- Guides one push rod of a pipe clamp, which slides radially outward and presses a shoe on the pipe wall.
- Rod: chromed steel, 29.9 mm before 0.02 mm of plating, with a stroke of 24.6 mm. Its inner end is a fork, with a slot 15.3 mm wide and 25 mm deep that is open toward the side load. At full clamping the slot reaches 21 mm outward from the housing's floor.
- Housing: a 36 mm bore in a steel head, 35 mm deep from the rim. Its floor has a 32 mm hole for the rod.
- A wiper 5 mm thick sits in the same bore, outside the bush, and must end 2 mm below the rim.
- Side load at full clamping: 2.9 kN, applied to the rod about 6 to 8 mm outward from the floor.
- Wet air, scale dust, up to 70 °C; no regular greasing.
- 640 a year.

The rod moves slowly and carries a side load, in a place nobody will grease. Phosphor bronze against chrome suits that, and at this number I turn the bush from bronze tube with no special tooling.

The pocket leaves 35 - 5 - 2 = 28 mm, and I use all of it as bearing length. The rod's slot leaves only 30 - 15.3 = 14.7 mm of width to bear over the inner 21 mm, so the mean pressure is 2,900 / (14.7 x 21 + 30 x 7) = 5.6 MPa. The load sits near the inner end, so the local pressure is higher: with the load 6 mm from the floor, about 18 mm of the length bears, and the peak is 2 x 2,900 / (14.7 x 18) = 22 MPa. Phosphor bronze carries that, as the rod hardly moves under full load.

The outside is 36.05 mm, a press fit in the 36 mm bore. Pressing closes the 30 mm bore by about 0.04 mm and the plating takes another 0.02, so 0.1 mm of nominal play becomes about 0.04 mm of running play. Chamfers of 0.5 mm on all four edges start the bush into the head and the rod into the bush.

The model, in OpenSCAD:

```openscad
// Guide bush.

$fn = 96;

PRESS = 0.05;  // interference of a bronze bush
BUSH_D = 36;
BUSH_L = 28;
ROD_D = 30;
EDGE = 0.5;

// The (radius, z) half section of a sleeve, with its chamfers cut.
module half_section(bore, d, length, edge) {
    ri = bore / 2;
    ro = d / 2;
    polygon([
        [ri + edge, 0],
        [ro - edge, 0],
        [ro, edge],
        [ro, length - edge],
        [ro - edge, length],
        [ri + edge, length],
        [ri, length - edge],
        [ri, edge]
    ]);
}

rotate_extrude()
    half_section(ROD_D, BUSH_D + PRESS, BUSH_L, EDGE);
```
